At the top of a scissor lift, two rollers carry the load along a track. We need the cross pin on which they turn, and which also ties the scissor's two inner links into one frame. From the pin's middle outward, each side has a roller with a 16 mm bore, from 6.7 to 27.6 mm, and then a 10 mm thick link with a 14 mm bore, from 27.8 to 37.8 mm. The pin must not turn in the links or let them spread. It may stand out at most 2 mm beyond them.

Each roller brings up to 3 kN across the pin. The rollers creep back and forth some 80 mm per lift, for about 225,000 laden lifts and as many empty ones, partly in damp air. Build 400 a year.

The pin is a journal in the middle and a fixed joint at both ends, so I make it stepped. The body is 15.96 mm, a running fit in the rollers. The ends are 14.03 mm and are pressed into the links' 14 mm bores, so no clips or keys are needed. The shoulders at 27.8 mm set the links' distance and leave each roller 0.2 mm of play beside its link.

Between roller and link the 3 kN acts over about 15.7 mm, which bends the body with 47 Nm: 47,000 / (π x 16³ / 32) = 117 MPa. At the step to 14 mm the lever to the link's middle is only 5 mm, and the stress is 56 MPa.

Wear matters more than strength, so the steel is 42CrMo4, turned, hardened and ground, then blackened against damp. The ends are chamfered to start the press fit and stand 0.5 mm beyond the links.

The part in OpenSCAD (millimetres):

```openscad
// Runner pin.

$fn = 96;

INNER_T = 10;
INNER_LANE = 32.8;                  // middle of the link
TOP_PIN_D = 16;                     // diameters of the pin, body and ends
TOP_SEAT_D = 14;
PIN_PLAY = 0.04;
PIN_PRESS = 0.03;

// Revolves a profile of [diameter, z] about Z.
module lathe(profile)
    rotate_extrude()
        polygon([for (p = profile) [p[0] / 2, p[1]]]);

// Half of a pin's profile. The links of one lane are pressed on its seats.
function pin_half(body, seat, lane, link_t) =
    let (
        shoulder = lane - link_t / 2,
        flush = lane + link_t / 2,
        tight = seat + PIN_PRESS
    )
    [
        [body - PIN_PLAY, shoulder - 0.2],
        [body - PIN_PLAY - 0.4, shoulder],
        [tight, shoulder],
        [tight, flush],
        [tight - 1, flush + 0.5],
        [0, flush + 0.5]
    ];

half = pin_half(TOP_PIN_D, TOP_SEAT_D, INNER_LANE, INNER_T);

lathe(concat(
    [for (i = [len(half) - 1 : -1 : 0]) [half[i][0], -half[i][1]]],
    half
));
```
